This body is the cylinder, jaw guide and mounting block of a two-finger air gripper, 3,000 a year. Heights from the mounting face: 42 mm spigot to 2 mm, then a DIN 472 circlip; 41.9 mm cap to 7.6; 40 mm piston, stopped at 21; 12 mm stem with a 12 × 15 × 2 lip seal; cam head, 26 × 14 mm, resting at 29.5 and rising 5; jaw feet, 16 × 7 mm under 8 mm necks, sliding at 32; 38 mm cover on two M3 screws, top at 44. It takes M5 screws from the front and M6 from behind on opposite diagonals of a rectangle, 28 × 44 mm (along jaw travel), 4 mm pins 26.5 mm off centre along it, two M5 air fittings and two magnetic switches (groove 5.3 mm at the mouth, 6.3 behind), and it carries 0.6 MPa and 468 N on one finger, acting at 77 mm.

Undercut switch grooves over the full height suit an extruded profile, so the body is a slice of 6061-T6 extrusion, turned, milled from both ends and hard anodised for the slides.

At 62 mm across, the switch grooves leave 3.2 mm of wall at the bore, and the M6 threads leave 2.1 mm at the cap: 0.6 × 21 / 2.1 = 6 MPa. The front wall is in one piece with the cylinder. Its 20 mm boss holds the lip seal and stops the piston, and 4.7 mm of unbroken hole behind the seal guides the stem.

The bore's mouth is opened to 41.1 mm, with a 15° cone, so that the piston seal passes the cap's step and the rear air drilling uncut. One T-slot runs right across the front for both jaws.

The M5 counterbores would leave 0.2 mm of skin, so they run out through the side. Beside the slot they leave a 1.0 mm wall, and the cover's screw threads leave 0.9 mm.

The model, in CadQuery:

```python
"""Body."""

import cadquery as cq
from math import atan2, cos, degrees, hypot, radians, sin, tan

PITCH = {3: 0.5, 4: 0.7, 5: 0.8, 6: 1.0}  # ISO metric coarse
DRILL_POINT = 140
MOUTH = 0.2  # chamfer at the mouth of a hole
EDGE = 0.3  # broken edge
LEAD_IN, LEAD_IN_LENGTH = 0.35, 0.6  # 30 degree cone that the cap's O-ring passes
ENTRY = 0.5  # lead-in chamfer of the cam's cavity
PLAY = 0.08  # greased slides in the body, about 0.05 once coated
BODY_D, BODY_H = 62, 44
RIM_W, RIM_ANGLE = 4, 30
RIM_H = RIM_W * tan(radians(RIM_ANGLE))
SWITCH_ANGLES = (145, 215)  # grooves for the auto switches
SWITCH_FLOOR, SWITCH_FLOOR_W, SWITCH_MOUTH_W = 23.2, 6.3, 5.3
SWITCH_DEPTH, SWITCH_STEP, SWITCH_R = 3.3, 0.5, 0.4
MOUNT_X, MOUNT_Y = 14, 22
BOLT_HOLES = [(MOUNT_X, MOUNT_Y), (-MOUNT_X, -MOUNT_Y)]
BOLT_HOLE_D, POCKET_W, POCKET_DEPTH, POCKET_R = 5.5, 9.5, 9, 0.5  # for ISO 4762 M5
POCKET_ANGLE = degrees(atan2(MOUNT_Y, MOUNT_X))
MOUNT_HOLES = [(MOUNT_X, -MOUNT_Y), (-MOUNT_X, MOUNT_Y)]
MOUNT_M, MOUNT_THREAD, MOUNT_DRILLED = 6, 12, 15
DOWEL_D, DOWEL_Y, DOWEL_DEPTH, DOWEL_SLOT_L = 4, 26.5, 4, 6  # H9, for ISO 2338 pins
PORTS = {"shut": (-20, 26),
         "open": (20, 9)}
PORT_M, PORT_THREAD, PORT_DRILLED = 5, 5.5, 7
SPOT_D, SPOT_DEPTH = 9.5, 0.8
SPOT_R = BODY_D / 2 - SPOT_DEPTH
ORIFICE_D = 1.5
BORE, FLOOR_Z = 40, 27
CAP_BORE, CAP_SEAT_Z = 42, 7.6  # its mouth is the 42 H9 centring recess
BORE_MOUTH_D = 41.1  # the piston seal, 40.8 as fitted, passes the step and the rear port's drilling untouched
BORE_CONE_Z, BORE_CONE_ANGLE = 9.3, 15  # leads that seal into the bore
BORE_Z = BORE_CONE_Z + (BORE_MOUTH_D - BORE) / 2 / tan(radians(BORE_CONE_ANGLE))
RING_Z, RING_GROOVE_D, RING_GROOVE_W = 2, 44.5, 1.85  # DIN 472
BOSS_D, BOSS_Z, BOSS_CHAMFER = 20, 21, 0.5
TROUGH_D = 39.8  # milled round the boss, just inside the bored wall
ROD_D = 12  # one unbroken guide from the seal to the cavity; it shares side loads with the piston's land
ROD_CLEAR_D = 12.3  # the rim that keeps the seal in runs clear of the stem
ROD_GROOVE_Z, ROD_GROOVE_D, ROD_GROOVE_W = 22, 15, 2.5
CAVITY_Z, CAVITY_W, CAVITY_L, CAVITY_R = 29.5, 15, 28, 4.5  # room for the cam
JAW_Z = 32
JAW_H = 15
JAW_W = 8
FOOT_H = 7
SLOT_W, SLOT_RELIEF = 16.5, 0.5
SLOT_BREAK = 0.2  # clears the corner that the grinding wheel leaves at the jaw's neck
PLATE_D, PLATE_T, PLATE_GAP = 38, 1, 0.15
PLATE_Z = BODY_H - PLATE_T
SCREW_R = 15
SCREW_ANGLE = 45
SCREW_HOLES = [(s * SCREW_R * cos(radians(SCREW_ANGLE)), s * SCREW_R * sin(radians(SCREW_ANGLE))) for s in (1, -1)]
SCREW_M = 3
SCREW_CLEAR_D = 4.4
SCREW_THREAD, SCREW_DRILLED = 6, 7.5


def point_length(d):
    """Height of a drill's point."""
    return d / 2 / tan(radians(DRILL_POINT / 2))


def turned(profile):
    """A solid of revolution about Z from its (radius, height) corners."""
    return cq.Workplane("XZ").polyline(profile).close().revolve(360, (0, 0, 0), (0, 1, 0))


def tapped_hole(m, thread, drilled, mouth_d=None):
    """The room of a blind tapped hole that runs down from the origin."""
    core, mouth_r = m - PITCH[m], mouth_d / 2 if mouth_d else m / 2 + MOUTH
    return turned([(0, 0), (mouth_r, 0), (m / 2, m / 2 - mouth_r), (m / 2, -thread), (core / 2, -thread),
                   (core / 2, -drilled), (0, -drilled - point_length(core))])


def port_plane(name):
    """The spot face of a port, Z pointing out of the body."""
    angle, z = PORTS[name]
    out = cq.Vector(cos(radians(angle)), sin(radians(angle)), 0)
    return cq.Plane(origin=out * SPOT_R + cq.Vector(0, 0, z), xDir=(0, 0, 1), normal=out)


r, recess_r = BODY_D / 2, PLATE_D / 2 + PLATE_GAP
outside = turned([(0, 0), (r - EDGE, 0), (r, EDGE), (r, BODY_H - RIM_H), (r - RIM_W, BODY_H),
                  (recess_r, BODY_H), (recess_r, PLATE_Z), (0, PLATE_Z)])
half = [(SWITCH_FLOOR, SWITCH_FLOOR_W / 2), (SWITCH_FLOOR + SWITCH_DEPTH, SWITCH_FLOOR_W / 2),
        (SWITCH_FLOOR + SWITCH_DEPTH + SWITCH_STEP, SWITCH_MOUTH_W / 2), (r + 1, SWITCH_MOUTH_W / 2)]
groove = (
    cq.Workplane("XY")
    .polyline([(x, -y) for x, y in half] + half[::-1]).close()
    .extrude(BODY_H)
    .edges("|Z").edges("<X").fillet(SWITCH_R)
)
cylinder = turned([
    (0, 0), (CAP_BORE / 2 + LEAD_IN, 0), (CAP_BORE / 2, LEAD_IN_LENGTH),
    (CAP_BORE / 2, RING_Z), (RING_GROOVE_D / 2, RING_Z),
    (RING_GROOVE_D / 2, RING_Z + RING_GROOVE_W), (CAP_BORE / 2 + LEAD_IN, RING_Z + RING_GROOVE_W),
    (CAP_BORE / 2, RING_Z + RING_GROOVE_W + LEAD_IN_LENGTH),
    (CAP_BORE / 2, CAP_SEAT_Z), (BORE_MOUTH_D / 2, CAP_SEAT_Z), (BORE_MOUTH_D / 2, BORE_CONE_Z), (BORE / 2, BORE_Z),
    (BORE / 2, BOSS_Z), (TROUGH_D / 2, BOSS_Z), (TROUGH_D / 2, FLOOR_Z), (BOSS_D / 2, FLOOR_Z),
    (BOSS_D / 2, BOSS_Z + BOSS_CHAMFER), (BOSS_D / 2 - BOSS_CHAMFER, BOSS_Z),
    (ROD_CLEAR_D / 2 + EDGE, BOSS_Z), (ROD_CLEAR_D / 2, BOSS_Z + EDGE),
    (ROD_CLEAR_D / 2, ROD_GROOVE_Z), (ROD_GROOVE_D / 2, ROD_GROOVE_Z),
    (ROD_GROOVE_D / 2, ROD_GROOVE_Z + ROD_GROOVE_W), (ROD_D / 2, ROD_GROOVE_Z + ROD_GROOVE_W),
    (ROD_D / 2, CAVITY_Z - EDGE), (ROD_D / 2 + EDGE, CAVITY_Z), (0, CAVITY_Z)])
pocket = (
    cq.Workplane("XY", origin=(r, 0, BODY_H - POCKET_DEPTH))
    .slot2D(2 * (r - hypot(MOUNT_X, MOUNT_Y)) + POCKET_W, POCKET_W)
    .extrude(POCKET_DEPTH)
    .faces("<Z").edges().fillet(POCKET_R)
)
mount_hole = tapped_hole(MOUNT_M, MOUNT_THREAD, MOUNT_DRILLED).rotate((0, 0, 0), (1, 0, 0), 180)
screw_hole = tapped_hole(SCREW_M, SCREW_THREAD, SCREW_DRILLED, SCREW_CLEAR_D)
port_hole = tapped_hole(PORT_M, PORT_THREAD, PORT_DRILLED)

body = outside
for angle in SWITCH_ANGLES:
    body = body.cut(groove.rotate((0, 0, 0), (0, 0, 1), angle))
body = body.cut(cylinder)

# Cam cavity, and the T-slot right across the front
cavity = (
    cq.Workplane("XY", origin=(0, 0, CAVITY_Z))
    .rect(CAVITY_W, CAVITY_L)
    .extrude(BODY_H - CAVITY_Z)
    .edges("|Z").fillet(CAVITY_R)
)
body = (
    body.cut(cavity)
    .edges(cq.selectors.BoxSelector((-CAVITY_W, -CAVITY_L, PLATE_Z - EDGE),
                                    (CAVITY_W, CAVITY_L, PLATE_Z + EDGE), boundingbox=True))
    .chamfer(ENTRY)
)
neck, foot_top = (JAW_W + PLAY) / 2, JAW_Z + FOOT_H + PLAY
slot_half = [(neck, JAW_Z - SLOT_RELIEF), (neck, JAW_Z), (SLOT_W / 2, JAW_Z), (SLOT_W / 2, foot_top),
             (neck + SLOT_BREAK, foot_top), (neck, foot_top + SLOT_BREAK), (neck, JAW_Z - SLOT_RELIEF + JAW_H)]
slot = (
    cq.Workplane("XZ")
    .polyline(slot_half + [(-x, z) for x, z in reversed(slot_half)]).close()
    .extrude(BODY_D, both=True)
)
body = body.cut(slot)
for x, y in SCREW_HOLES:
    body = body.cut(screw_hole.translate((x, y, PLATE_Z)))

# Bolt pockets that run out through the side
for angle in (POCKET_ANGLE, POCKET_ANGLE + 180):
    body = body.cut(pocket.rotate((0, 0, 0), (0, 0, 1), angle))
underside = cq.Workplane(cq.Plane(origin=(0, 0, 0), xDir=(1, 0, 0), normal=(0, 0, -1)))  # its Y is -Y
body = (
    body.copyWorkplane(underside)
    .pushPoints([(x, -y) for x, y in BOLT_HOLES])
    .cskHole(BOLT_HOLE_D, BOLT_HOLE_D + 2 * MOUTH, 90)
)

# Mounting face
for x, y in MOUNT_HOLES:
    body = body.cut(mount_hole.translate((x, y, 0)))
dowel_hole = cq.Workplane("XY").center(0, -DOWEL_Y).circle(DOWEL_D / 2).extrude(DOWEL_DEPTH)
dowel_slot = cq.Workplane("XY").center(0, DOWEL_Y).slot2D(DOWEL_SLOT_L, DOWEL_D, 90).extrude(DOWEL_DEPTH)
body = (
    body.cut(dowel_hole).cut(dowel_slot)
    .edges("<Z")
    .filter(lambda e: abs(e.Center().x) < DOWEL_D and e.BoundingBox().ylen < DOWEL_SLOT_L)
    .chamfer(MOUTH)
)

# Ports
port = (
    cq.Workplane("XY").circle(SPOT_D / 2).extrude(2 * SPOT_DEPTH)
    .union(port_hole)
    .union(cq.Workplane("XY").circle(ORIFICE_D / 2).extrude(-(SPOT_R - BORE / 2 + 1)))
)
for name in PORTS:
    body = body.cut(cq.Workplane(obj=port.val().moved(port_plane(name).location)))

result = body
```
